Cover the right drive wheel of a cleaning robot, between bumper and tail; 1,500 a year. Datum is the floor under the middle of the axle.

The tyre is 200 mm across, with its outer face 258 mm out; the axle's end reaches 283 mm. Stay within 300 mm, and 30 mm off the floor. The bumper ends 368 mm ahead, the tail cover starts 165 mm behind, and the body begins 232 mm up.

Steel stays offer M6 threads facing outward:
- 256 mm out, 136 mm ahead, at heights of 124 and 198 mm.
- 212 mm out, 148 mm behind, at 160 and 205 mm.

A sensor bracket shares the two front screws and centres itself there by 13.5 mm spigots. Its 3 mm cable enters 93 mm ahead, 210 mm up. Expect kicks and wet floors. It comes off for wheel service.

The axle's end decides the width. The skirt bulges over the wheel to 290 mm, and its 4 mm wall leaves 3 mm to the axle. Elsewhere it stays close to the body's line.

ABS takes kicks and paint well, and this double-curved shell with its screw seats comes from one injection mould. The mould opens sideways, so the bulge's flanks lean by nearly 30 degrees and release freely.

Each screw sits in a well about 15 mm wide. The well's 4 mm floor bears straight on the steel stay, so tightening doesn't bend the shell, and the heads lie out of the way of passing feet. The two wells 136 mm ahead also take the sensor bracket's spigots. Five screws free the skirt and the sensor bracket, but the sensor's cable must also be unplugged and drawn out of its hole, or the skirt hangs on it.

The lower edge runs 36 mm above the floor at its lowest, and steps up ahead of the wheel and behind it. The top ends at 225 mm, 7 mm below the body. A 14 mm hole passes the sensor's cable.

A fifth well holds the front end against kicks. On the brief's four threads alone this end stands free for 230 mm, and 10 N pull its tip out by over 15 mm, where a foot or a door frame can hook it. The fifth screw sits 340 mm ahead, which leaves 25 mm free, and 150 mm up. That is about half the height of the strip, so its lower corner is held too. The brief lists no stay there, so the frame's designer is asked for one: 25 mm wide, with an M6 thread facing outward, 250 mm out, 340 mm ahead, 150 mm up. The fifth screw holds nothing until the frame has it.

The part in FreeCAD (millimetres):

```python
"""Wheel skirt right."""

import FreeCAD as App
import Part
from FreeCAD import Vector
from math import cos, hypot, radians, sin, tan

PLAN = dict(nose=-600, half=262, tail=245, nose_r=330, corner_r=172, tail_r=230)  # outline at the foot of the body
NOSE_A, CORNER_A, TAIL_SEAM_A = 20, 64, 130  # bearings round the outline, from the nose
LEAN = 1.3
BODY_Z = 232
COVER_T = 4
SEAM = 1
ROOT_R = 2
FLOOR_R = 1.5
SKIRT_OUT = 6
SKIRT_TOP = 225
BUMPER_END = -367
TAIL_Z = 140
ARCH_X, ARCH_Y, ARCH_R, ARCH_TOP = 290, 5, 95, 150
ARCH_LAND = [(235, 40), (254, 40), (235, 128)]  # x and z of the flat that blunts the arch's rear edge from inside
SKIRT_SCREW_Z, TAIL_SCREW_Z = (198, 124), (205, 160)
SKIRT_STAY = (256, -136)
QUARTER_STAY = (212, 148)
FORE_STAY, FORE_SCREW_Z = (250, -340), (150,)  # holds the front end, near the bumper
WELL_D = 16
WELL_T = 4
EYE_Y = -88
X = Vector(1, 0, 0)


def sind(a):
    return sin(radians(a))


def cosd(a):
    return cos(radians(a))


def tand(a):
    return tan(radians(a))


def seat(at):
    """A place whose z points along X, with a level x: where a screw's head bears, or a fitting stands."""
    return App.Placement(Vector(*at), App.Rotation(Vector(1, 1, 1), 120))


def polygon(x, corners):
    """A face in the upright plane at x, through corners (y, z), or (y, z, radius) where they are rounded."""
    points = [Vector(x, c[0], c[1]) for c in corners]
    runs = []
    for i, corner in enumerate(corners):
        p = points[i]
        if len(corner) == 2:
            runs.append([p])
            continue
        radius = corner[2]
        back = (points[i - 1] - p).normalize()
        ahead = (points[(i + 1) % len(points)] - p).normalize()
        half = back.getAngle(ahead) / 2
        reach = radius / tan(half)
        middle = (back + ahead).normalize() * (radius / sin(half) - radius)
        runs.append([p + back * reach, p + middle, p + ahead * reach])
    edges = []
    for run, following in zip(runs, runs[1:] + runs[:1]):
        if len(run) == 3:
            edges.append(Part.Arc(*run).toShape())
        edges.append(Part.makeLine(run[-1], following[0]))
    return Part.Face(Part.Wire(edges))


def peg(place, d, start, end, draft):
    """A round boss along the place's z, d at start and growing toward end."""
    cone = Part.makeCone(d / 2, d / 2 + (end - start) * tand(draft), end - start, Vector(0, 0, start))
    cone.Placement = place
    return cone


def hole(place, d, depth):
    """A hole that reaches depth to both sides of the place."""
    cylinder = Part.makeCylinder(d / 2, 2 * depth, Vector(0, 0, -depth))
    cylinder.Placement = place
    return cylinder


def outward(a):
    return Vector(sind(a), -cosd(a), 0)


def arcs(nose, half, tail, nose_r, corner_r, tail_r):
    """The tangent arcs of an outline, from the nose round by the left: centre, radius, first and last bearing."""
    first = Vector(0, nose + nose_r, 0)
    second = first + outward(NOSE_A) * (nose_r - corner_r)
    flank_r = (half - second.x - corner_r * sind(CORNER_A)) / (1 - sind(CORNER_A))
    left = [(second, corner_r, NOSE_A, CORNER_A), (second - outward(CORNER_A) * (flank_r - corner_r), flank_r, CORNER_A, 90),
            (Vector(half - tail_r, tail - tail_r, 0), tail_r, 90, 180)]
    return [(first, nose_r, -NOSE_A, NOSE_A), *left, *[(Vector(-c.x, c.y, 0), r, -b, -a) for c, r, a, b in reversed(left)]]


def swell(z, out=0):
    return out - (z - BODY_Z) * tand(LEAN)


def on_skin(a, z, out=0):
    centre, r = next((c, r) for c, r, first, last in arcs(**PLAN) if first <= a <= last)
    return Vector(centre.x, centre.y, z) + outward(a) * (r + swell(z, out))


def outline(z, out=0):
    edges = []
    end = None
    for centre, r, first, last in arcs(**PLAN):
        points = [centre + outward(a) * (r + swell(z, out)) + Vector(0, 0, z) for a in (first, (first + last) / 2, last)]
        if end is not None and (end - points[0]).Length > 1:
            edges.append(Part.makeLine(end, points[0]))
        edges.append(Part.Arc(*points).toShape())
        end = points[-1]
    return Part.Wire(edges)


def skin(out, low, high):
    """The tapering drum from which body, covers and skirts are cut."""
    return Part.makeLoft([outline(low, out), outline(high, out)], True, True)


def stay_seats(stay, heights, out=WELL_T):
    return [seat((stay[0] + out, stay[1], z)) for z in heights]


def arch_rings(w):
    def section(x):
        deep = ARCH_X - w - x
        r, top = ARCH_R - 0.58 * w + 0.55 * deep, ARCH_TOP - 0.25 * w + 1.9 * deep
        high, low = top - r, -120 - top + r  # centres of the slot's round ends
        a, b = Vector(x, ARCH_Y + r, low), Vector(x, ARCH_Y + r, high)
        c, d = Vector(x, ARCH_Y - r, high), Vector(x, ARCH_Y - r, low)
        return Part.Wire([
            Part.makeLine(a, b),
            Part.Arc(b, Vector(x, ARCH_Y, high + r), c).toShape(),
            Part.makeLine(c, d),
            Part.Arc(d, Vector(x, ARCH_Y, low - r), a).toShape(),
        ])
    return [section(210), section(ARCH_X - w)]


def skirt_form(w):
    """The drum with the wheel's arch on its left flank, w inside the face."""
    arch = Part.makeLoft(arch_rings(w), True, True)
    face = max(arch.Faces, key=lambda f: f.CenterOfMass.x)
    arch = arch.makeFillet(8 - w, face.Edges)
    arch = arch.common(Part.makeBox(320, 400, 270, Vector(0, -200, 0)))
    return arch.fuse(skin(SKIRT_OUT - w, 0, 270)).removeSplitter()


def is_arch_root(edge):
    """The upright inside corner ahead of the arch; its fillet runs on round the whole arch."""
    c = edge.CenterOfMass
    return 265 < c.x < 277 and -105 < c.y < -95 and 1 < c.z < 100


def is_well_root(edge, place):
    """The rim of a well's floor, or the foot of its boss on the inside of the skirt."""
    spots = [v.Point - place.Base for v in edge.Vertexes]
    floor = all(abs(p.x) < 0.01 and 7 < hypot(p.y, p.z) < 8 for p in spots)
    foot = all(p.x > 0.1 - WELL_T and 10 < hypot(p.y, p.z) < 12 for p in spots)
    return floor or foot


def make_wheel_skirt_left():
    ahead, behind = BUMPER_END + 1.5 * SEAM, on_skin(TAIL_SEAM_A, SKIRT_TOP, SKIRT_OUT - COVER_T).y
    seats = stay_seats(SKIRT_STAY, SKIRT_SCREW_Z) + stay_seats(QUARTER_STAY, TAIL_SCREW_Z) + stay_seats(FORE_STAY, FORE_SCREW_Z)
    inside = skirt_form(1)
    bosses = [peg(s, WELL_D + 5, -WELL_T, 30, 2).common(inside) for s in seats]

    skirt = skirt_form(0)
    skirt = skirt.makeFillet(ROOT_R, [e for e in skirt.Edges if is_arch_root(e)])
    side = polygon(150, [(ahead, SKIRT_TOP, 2), (ahead, 90, 2), (-252, 90, 3), (-252, 39, 3), (-20, 36), (118, 48, 8), (128, TAIL_Z, 12), (behind, TAIL_Z), (behind, SKIRT_TOP)])
    skirt = skirt.common(side.extrude(X * 160))
    skirt = skirt.cut(skirt_form(COVER_T))
    land = [Vector(x, ARCH_Y + ARCH_R, z) for x, z in ARCH_LAND]
    skirt = skirt.cut(Part.Face(Part.makePolygon(land + land[:1])).extrude(Vector(0, 30, 0)))
    skirt = skirt.fuse(bosses).removeSplitter()

    # Sunk screw seats, whose floors bear on the stays
    for s in seats:
        skirt = skirt.cut(peg(s, WELL_D - 1, 0, 30, 2))
        skirt = skirt.cut(hole(s, 6.6, WELL_T + 1))
    return skirt.makeFillet(FLOOR_R, [e for e in skirt.Edges if any(is_well_root(e, s) for s in seats)])


skirt = make_wheel_skirt_left().mirror(Vector(0, 0, 0), X)
skirt = skirt.cut(hole(seat((-PLAN["half"], EYE_Y - 5, 210)), 14, 10))  # for the side sensor's cable

result = skirt
Part.show(result)
```
